- Backbone of a field marking robot; everything bolts to it.
- Datum: middle x = 0, drive axle y = 0, floor z = 0; nose toward −y. Parts above stand on z = 140.
- Drives: bearing housings seat on x = ±135, motors lie against the inside; axis z = 105, pilot Ø34, four M5 at 45° and two M4 level with the axis, all on Ø46.
- Casters: Ø32 bodies at (±85, −376), three M5 each on Ø48, the first toward +y, from below.
- M5 from above: (±112, −292), (±114, −56), (±86, 138), (±120, −197), (±120, −113), (±108, −24), (±108, 94); pump at x −59 and 29, y −330 and −254.
- M5 from below: (±30, −400), (±114, −312), (±116, −73), (±86, 80).
- Openings: tray well 222 x 150 at (0, −155); leads Ø40 at y = −50, x = 0 and ±52.
- Load: 500 N upward, 71 mm outside a housing's seat. Wet grass.
- 1,500 a year.

Both drive axes must stay in line while a kerb pushes up 71 mm outside their seats. One sheet bent to a U gives the deck and both motor flanges without a weld, and laser and brake need no tool of its own.

- **Sheet:** 500 N gives 36 N m at the bend. Over 108 mm of flange, 3 mm thick, that is about 220 MPa. S355 carries it; 5052 aluminium would yield.
- **Flanges:** they end at z = 119, and reach down to z = 70 only round the motors.
- **Nose and tail:** flat tongues, since the flanges stop at y = −350 and 100.
- **Holes:** 32 are sized for M5 clinch nuts, as most screws can be reached from one side only. The motor screws pass plain holes.
- **Clearances:** the tray well has at least 1 mm all round. A 132 x 84 mm window takes weight off the tail.
- **Finish:** powder coat, against wet grass.

The model, in FreeCAD:

```python
"""Chassis."""

import math
import FreeCAD as App
import Part
from FreeCAD import Vector

SIDES = (1, -1)
CLEAR = {3: 3.4, 4: 4.5, 5: 5.5, 6: 6.6, 8: 9}  # clearance holes
CLINCH_HOLE = {3: 4.2, 4: 5.4, 5: 6.4}


def mirrored(points):
    """The points and their twins across the middle of the robot."""
    return [(side * p[0], *p[1:]) for p in points for side in SIDES]


def ring(radius, count, start=0):
    return [(radius * math.cos(a), radius * math.sin(a)) for a in (math.radians(start + 360 * k / count) for k in range(count))]


def corners(size, at=(0, 0)):
    return [(at[0] + i * size[0] / 2, at[1] + j * size[1] / 2) for j in SIDES for i in SIDES]


SUMP_Z = 63
SKIRT_CUPS = mirrored([(112, -292), (114, -56), (86, 138)])
TUB_CUPS = mirrored([(30, -400), (114, -312), (116, -73), (86, 80)])
CAN_Y = -155
CAN_W = 141
TRAY_WALL = 2.5
TRAY_PLAY = 2
CAN_FOOT = 106
TRAY_SCREWS = mirrored([(120, CAN_Y - 42), (120, CAN_Y + 42)])
SHEET, BEND_R = 3, 3
DECK_Z, CHASSIS_X, CHASSIS_Y, FLANGE_Z = 140, 135, (-418, 154), 119
TOWER_Y = (-34, 104)
TOWER_SCREWS = mirrored([(108, -24), (108, 94)])
GROMMETS, GROMMET_D = [(x, -50) for x in (52, -52, 0)], 40  # wide enough for the plugs of motors and packs
TAIL_WINDOW = ((-66, 66), (44, 128))  # takes weight off the tail
PUMP_AT, PUMP_FEET = (-15, -292), (44, 38)
AXLE_Z = 105
MOTOR_PILOT = 34
MOTOR_PCD = 46
MOTOR_SCREWS = ring(MOTOR_PCD / 2, 4, 45)
HOLDING_SCREWS = ring(MOTOR_PCD / 2, 2, 90)  # hold the motor by itself; their heads clock the bearing housing
CASTER_X = 85
CASTER_Y = -376
SWIVEL_D = 32
SWIVEL_PCD = 48


def prism(outline, z0, z1, radius):
    """An outline with rounded corners, extruded from z0 to z1."""
    points = [Vector(x, y, z0) for x, y in outline]
    solid = Part.Face(Part.makePolygon(points + points[:1])).extrude(Vector(0, 0, z1 - z0))
    upright = [e for e in solid.Edges if abs(e.Vertexes[0].Z - e.Vertexes[-1].Z) > 0.001]
    return solid.makeFillet(radius, upright)


def block(x, y, z, radius):
    return prism([(x[0], y[0]), (x[1], y[0]), (x[1], y[1]), (x[0], y[1])], *z, radius)


def both_sides(half):
    """A closed outline from its +x half."""
    return [*half, *((-x, y) for x, y in reversed(half))]


def hood(x, y, z, radius):
    """A box from -x to x with its two long top edges rounded."""
    box = Part.makeBox(2 * x, y[1] - y[0], z[1] - z[0], Vector(-x, y[0], z[0]))
    top = [e for e in box.Edges if abs(e.CenterOfMass.z - z[1]) < 0.001 and e.BoundBox.YLength > 1]
    return box.makeFillet(radius, top)


def holes(d, points, z0, z1):
    """Cylinders for round holes through the deck."""
    return [Part.makeCylinder(d / 2, z1 - z0, Vector(x, y, z0)) for x, y in points]


def flange_holes(d, points):
    """Cylinders for round holes through both flanges, at points in y and z."""
    return [Part.makeCylinder(d / 2, 2 * CHASSIS_X, Vector(-CHASSIS_X, y, z), Vector(1, 0, 0)) for y, z in points]


TRAY_ROOM = TRAY_WALL + TRAY_PLAY
SWIVEL_SCREWS = [(x + u, y + v) for x, y in mirrored([(CASTER_X, CASTER_Y)]) for u, v in ring(SWIVEL_PCD / 2, 3, 90)]
PUMP_SCREWS = corners([2 * v for v in PUMP_FEET], PUMP_AT)
DECK_NUTS = [*SKIRT_CUPS, *TRAY_SCREWS, *TOWER_SCREWS, *PUMP_SCREWS]
TOP_NUTS = [*TUB_CUPS, *SWIVEL_SCREWS]  # for the screws that come from below
FLANGE_Y = (-350, TOWER_Y[1] - 4)

flat = CHASSIS_X - SHEET - BEND_R
through = (DECK_Z - SHEET, DECK_Z)

# bent sheet with its two flanges
chassis = hood(CHASSIS_X, FLANGE_Y, (SUMP_Z, DECK_Z), BEND_R + SHEET).cut(
    hood(CHASSIS_X - SHEET, FLANGE_Y, (SUMP_Z, DECK_Z - SHEET), BEND_R))
lobe = AXLE_Z - 35
side = [(FLANGE_Y[0], DECK_Z + 1), (FLANGE_Y[0], FLANGE_Z), (-54, FLANGE_Z), (-36, lobe), (36, lobe), (54, FLANGE_Z), (FLANGE_Y[1], FLANGE_Z), (FLANGE_Y[1], DECK_Z + 1)]
side = [Vector(-CHASSIS_X, y, z) for y, z in side]
chassis = chassis.common(Part.Face(Part.makePolygon(side + side[:1])).extrude(Vector(2 * CHASSIS_X, 0, 0)))

# deck
deck = prism(both_sides([(90, CHASSIS_Y[0]), (116, -392), (flat - 3, FLANGE_Y[0] - 12), (flat - 3, FLANGE_Y[1] + 8), (90, CHASSIS_Y[1])]), *through, 5)
chassis = chassis.fuse(deck).removeSplitter()

# openings
well = [half + TRAY_ROOM + 1.5 for half in (CAN_FOOT, CAN_W / 2)]
openings = [
    *holes(CLINCH_HOLE[5], [*DECK_NUTS, *TOP_NUTS], *through),
    *holes(SWIVEL_D + 0.4, mirrored([(CASTER_X, CASTER_Y)]), *through),
    *holes(GROMMET_D, GROMMETS, *through),
    block((-well[0], well[0]), (CAN_Y - well[1], CAN_Y + well[1]), through, 8),
    block(*TAIL_WINDOW, through, 12),
    *flange_holes(MOTOR_PILOT + 0.4, [(0, AXLE_Z)]),
]
for d, screws in ((5, MOTOR_SCREWS), (4, HOLDING_SCREWS)):
    openings += flange_holes(CLEAR[d], [(v, AXLE_Z + u) for u, v in screws])

result = chassis.cut(openings).removeSplitter()
Part.show(result)
```
